This slide puts one of three beam-splitter cubes on the optical axis of a measuring head.

- Datum: optical axis, slide in mid position; x along the travel.
- Chamber: 46.15 wide, 26.4 high, from x = -133 to 63, with 5.5 mm corner radii. Its ends stop the slide at 25 mm either way.
- Cubes: 15 mm, glued, used at slide positions of -24, 0 and 24.
- Beam 13 mm above the chamber floor, entering from the +y side. Two cubes exchange light with the well below and the detector above. The third, at x = 24, passes light out at the -y side and must not light the well.
- Drive: module 1 pinion, 24 teeth, centred at x = -72, y = -34; up to 22 N.
- Darkness matters; no lubricant near the glass.
- 400 a year.

The cubes need square seats in one line and the edge needs rack teeth, so the slide is milled from 6061 and hard anodised black, which gives a dry sliding surface.

The stops fix its length: from -108 to 38 it meets either chamber end after 25 mm, 1 mm beyond the last working position. At 46 mm wide it has 0.15 mm of side play.

Three pockets, 15.2 mm square, sit 24 mm apart. Each corner is opened by a 6.4 mm hole, so a round cutter leaves no radius under the glass. A 5.5 mm floor puts the cube's middle at the beam's height, and the top stays open to the detector.

Windows of 11 mm enter every pocket from the +y side. Only the first two have a hole in the floor; the third has a blind floor and a window at -y instead.

The rack has 21 gaps centred on the pinion's place, about 31 mm each way, enough for 25 mm of travel with teeth still in mesh.

The model, in CadQuery:

```python
"""Mirror slide. Three splitter cubes: 50 % and dichroic look down into the well, the third passes the light out at the -y side."""

import math
import cadquery as cq

MIRROR_W = 46
MIRROR_T = 26
CUBE, CUBE_PITCH, MIRROR_ENDS = 15, 24, (-108, 38)
MODULE = 1
TEETH = 24
BACKLASH = 0.15
PINION_R = MODULE * TEETH / 2
MIRROR_PINION = (-72, MODULE - MIRROR_W / 2 - PINION_R)
MIRROR_GAPS = range(-10, 11)
WINDOW_D = 11


def rack(pinion, gaps, height):
    """Cuts rack teeth into the slide's edge that faces the pinion."""
    side, half = math.copysign(1, pinion[1]), math.pi * MODULE / 4 + BACKLASH / 2
    slope = math.tan(math.radians(20))
    gap = [(s * (half + h * slope), pinion[1] - side * (PINION_R - h)) for s, h in ((-1, 1.2), (-1, -1.25), (1, -1.25), (1, 1.2))]
    cutter = cq.Workplane("XY").polyline(gap).close().extrude(height).val()
    places = [(pinion[0] + k * math.pi * MODULE, 0) for k in gaps]
    return cq.Workplane("XY").pushPoints(places).eachpoint(lambda loc: cutter.moved(loc))


teeth = True

stations = [(k * CUBE_PITCH, 0) for k in (-1, 0, 1)]
floor = (MIRROR_T - CUBE) / 2

slide = (
    cq.Workplane("XY")
    .center(sum(MIRROR_ENDS) / 2, 0)
    .rect(MIRROR_ENDS[1] - MIRROR_ENDS[0], MIRROR_W)
    .extrude(MIRROR_T)
    .edges("|Z")
    .fillet(6)
)

pockets = (
    cq.Workplane("XY", origin=(0, 0, floor))
    .pushPoints(stations)
    .rect(CUBE + 0.2, CUBE + 0.2)
    .extrude(MIRROR_T)
)
relief = (CUBE - 3.6) / 2
corners = (
    cq.Workplane("XY", origin=(0, 0, floor))
    .pushPoints([(x + i * relief, y + j * relief) for x, y in stations for i in (-1, 1) for j in (-1, 1)])
    .circle(3.2)
    .extrude(MIRROR_T)
)
slide = slide.cut(pockets).cut(corners)

windows = cq.Workplane("XY").pushPoints(stations[:2]).circle(WINDOW_D / 2).extrude(10)
back = (
    cq.Workplane("XZ", origin=(0, MIRROR_W / 2, MIRROR_T / 2))
    .pushPoints(stations)
    .circle(WINDOW_D / 2)
    .extrude(18)
)
front = (
    cq.Workplane("XZ", origin=(CUBE_PITCH, -MIRROR_W / 2, MIRROR_T / 2))
    .circle(WINDOW_D / 2)
    .extrude(-18)
)
slide = slide.cut(windows).cut(back).cut(front)

if teeth:
    slide = slide.cut(rack(MIRROR_PINION, MIRROR_GAPS, MIRROR_T))

result = slide
```
